Twelve soft mounts carry a drone's 4 kg camera gimbal and keep rotor vibration at about 80 Hz out of the picture. Each stands between two level 2 mm plates whose facing sides are 18 mm apart, in an 11 mm hole in each plate, and is pressed by the weight. The gimbal should bounce at 12 to 20 Hz on the whole set. A hard landing multiplies the load by five, and no mount may bottom out. Crews must be able to change one by hand, in frost or summer heat. Volume is 12,000 a year.

A bounce of 16 Hz with 4 kg needs (2π × 16)² × 4 = 40 N/mm, or about 3.4 N/mm for each of twelve. A solid plug of this size would be far too stiff, so the damper is a hollow ball, 17 mm across with a 1.5 mm wall at the belly. At five times its 3.3 N share it gives by about 5 mm of the 18.

Silicone stays soft in frost. It is pressed at 45 Shore A round a core with a 14 mm belly, which has to leave through an 8 mm neck; the rubber stretches enough to be blown off.

Each neck fills its 11 mm hole between a shoulder and a 14.5 mm lip. The lip tapers toward its tip and is hollow, so it folds through the hole by hand and then holds. The stiffness still has to be measured on moulded samples.

The part in OpenSCAD (millimetres):

```openscad
// Damper.

$fn = 96;

PLATE = 2;
DAMPER_H = 18;
DAMPER_D = 17;
DAMPER_NECK = 11;
DAMPER_LIP = [14.5, 2];
DAMPER_WALL = 1.5;  // 3.5 N/mm each, and the gimbal bounces at 16 Hz
DAMPER_SHOULDER = 1.2;

neck = DAMPER_NECK / 2;
lip = DAMPER_LIP[0];
lip_t = DAMPER_LIP[1];
top = DAMPER_H / 2;
waist = top - DAMPER_SHOULDER;
tip = top + PLATE + lip_t;
eps = 0.01;

// Points between the ends of the arc from (r, -h) through (belly, 0) to (r, h).
function bulge(r, belly, h, steps = 32) =
    let (
        sag = belly - r,
        radius = (sag * sag + h * h) / (2 * sag),
        half = asin(h / radius)
    )
    [for (i = [1 : steps - 1])
        let (a = half * (2 * i / steps - 1))
        [belly - radius + radius * cos(a), radius * sin(a)]];

// The ball's hollow and the bore through both necks.
module damper_core(reach) {
    bore = neck - DAMPER_WALL;
    belly = DAMPER_D / 2 - DAMPER_WALL;
    shoulder = waist - 1;
    rotate_extrude()
        polygon(concat(
            [[bore, shoulder], [bore, reach], [0, reach],
             [0, -reach], [bore, -reach], [bore, -shoulder]],
            bulge(bore, belly, shoulder)
        ));
}

module damper_body() {
    end = [
        [neck, waist], [lip / 2, waist], [lip / 2, top], [neck, top],
        [neck, top + PLATE], [lip / 2, top + PLATE], [lip / 2 - 1, tip], [0, tip]
    ];
    rotate_extrude()
        polygon(concat(
            end,
            [for (i = [len(end) - 1 : -1 : 0]) [end[i][0], -end[i][1]]],
            bulge(neck, DAMPER_D / 2, waist)
        ));
}

difference() {
    damper_body();
    damper_core(tip + eps);
}
```
